- Closes the open outer end of a drone's hollow boom against rain and dirt.
- Datum: the boom's axis at its end face.
- The boom is an octagon 70 mm wide and 52 mm high, its corners cut by 12 mm, with a 1.2 mm wall.
- Inside the end, two metal strips offer M3 threads 7.5 mm deep, at 31.3 mm to each side and 8 mm above and below the axis.
- Two motor saddles clasp the boom from above and below, 4 mm thick at its sides and 6 mm at top and bottom; their ends lie flush with the boom's end face.
- Motor leads loop past the tip, 25 mm beyond the end face.
- No load but air flow and vibration.
- 240 a year, four on each aircraft.

Nothing loads this cover, so a flat plate is enough. It is routed from 2 mm phenolic laminate, which is light, about 10 g, and does not conduct if a motor lead's insulation wears through against it. A laser would char the edges, and char conducts.

The outline follows the boom's octagon and stands 1 mm outside it all round: 72 × 54 mm. This rim laps onto the ends of the motor saddles, which must not stand proud of the boom's end, or they hold the cap off it. Four 3.4 mm holes match the threads in the boom's end and leave 3 mm of laminate to the side edges. An M3 × 8 screw reaches 6 mm into the thread.

With low screw heads the cap takes up about 4 mm of the 25 mm in front of the leads. It is the same both ways round and either face out, so it needs no marking.

CAD program (build123d, mm):

```python
"""Boom cap."""

from math import sqrt
from build123d import *

PANEL_T = 2
CLEAR = {3: 3.4, 4: 4.5, 5: 5.5, 6: 6.6}
BOOM_W, BOOM_H, BOOM_CUT, BOOM_CORNER = 70, 52, 12, 5.5
BOOM_WALL = 1.2  # so thin that the arms sway at 19 to 27 Hz, under the rotors' 34 to 43 Hz in hover
NUT_STRIP_T = 5
CAP_SCREW_Z = 8
BORE_SIDE = BOOM_W / 2 - BOOM_WALL
CAP_SCREW_Y = BORE_SIDE - NUT_STRIP_T / 2
BOTH = (-1, 1)


def corners(width, height, centre=(0, 0)):
    return [(centre[0] + i * width / 2, centre[1] + j * height / 2) for i in BOTH for j in BOTH]


def octagon(width, height, cut, radius):
    x, y = width / 2, height / 2
    with BuildSketch() as section:
        Polygon((x, cut - y), (x, y - cut), (x - cut, y), (cut - x, y), (-x, y - cut), (-x, cut - y), (cut - x, -y), (x - cut, -y), align=None)
        fillet(section.vertices(), radius)
    return section.sketch


def boom_section(grow=0.0, radius=None):
    return octagon(BOOM_W + 2 * grow, BOOM_H + 2 * grow, BOOM_CUT + grow * (2 - sqrt(2)), radius or BOOM_CORNER + grow)


with BuildPart() as cap:
    with BuildSketch():
        add(boom_section(1))
        with Locations(*corners(2 * CAP_SCREW_Y, 2 * CAP_SCREW_Z)):
            Circle(CLEAR[3] / 2, mode=Mode.SUBTRACT)
    extrude(amount=PANEL_T)

result = cap.part
```
